Near each corner of a sealed outdoor transformer tank stands a single hollow fin, turned 6° from the long side's normal, that sheds about 150 W at 250 W/m² and swells and shrinks with the oil (2,000 a year). It closes over a flat facet of 3 mm plate, 41 wide, 1220 high and 233 from the tank's middle, between the tray's edge and the top band; two oil slots in the facet, 8 wide and 200 high, begin 11.75 from its ends, and 6 mm tie rods cross the fin's lower and upper ends 479 from the tank's middle, 7 in from the facet's ends. Hot oil adds 0.42 litre, with a relief valve set to 0.15 bar, -45 °C takes away 0.88 litre, and the fin may reach 490 from the tank's middle.

To shed 150 W the fin needs 0.6 m², and two faces of 250 x 1200 give just that. The same faces are the spring that lets the oil grow: 0.42 litre over 250 x 1200 widens the oil way by 1.4 on average.

It is folded from S235 strip, and its ends are welded shut. The thickness of 1.75 is a compromise. I estimate 219 MPa in the folds when the valve opens, against a yield of 235, and a pressure test has to prove it. Stress goes with the inverse square of thickness, so 1.5 would bear 219 x (1.75 / 1.5)² = 298 MPa and yield first.

The oil way is 8 wide, as wide as the slots that feed it. The cold closes it by 2.9 on average and by more in the middle, so it should not be narrower. A flat base, 15 to each side of the fin, laps onto the facet, and rims of 10 above and below leave room for the tie rods.

CAD program (OpenSCAD, mm):

```openscad
// Deep fold. y = 0 is the facet's outer face, 233 from the tank's middle, and the fin points out along +y.
// z = 0 is the facet's lower end, at the tray's edge.

$fn = 96;

WALL_H = 1220;
WALL_T = 1.75;
FIN_GAP = 8;
FIN_PITCH = 41.5;
FIN_RIM = 10;
FIN_W = FIN_GAP + 2 * WALL_T;
DEEP = 250;
FOLD_END = 15;

count = 1;
depth = DEEP;
end = FOLD_END;

eps = 0.01;

function panel_length(count, end) = 2 * end + FIN_W + (count - 1) * FIN_PITCH;

// Box centred in x, with its low y and z sides at the origin
module foot_box(size) {
    translate([-size[0] / 2, 0, 0])
        cube(size);
}

module at_fins() {
    for (i = [0 : count - 1])
        translate([(i - (count - 1) / 2) * FIN_PITCH, 0, 0])
            children();
}

difference() {
    union() {
        foot_box([panel_length(count, end), WALL_T, WALL_H]);
        at_fins()
            translate([0, 0, FIN_RIM])
                foot_box([FIN_W, WALL_T + depth, WALL_H - 2 * FIN_RIM]);
    }
    at_fins()
        translate([0, -eps, FIN_RIM + WALL_T])
            foot_box([FIN_GAP, depth + eps, WALL_H - 2 * (FIN_RIM + WALL_T)]);
}
```
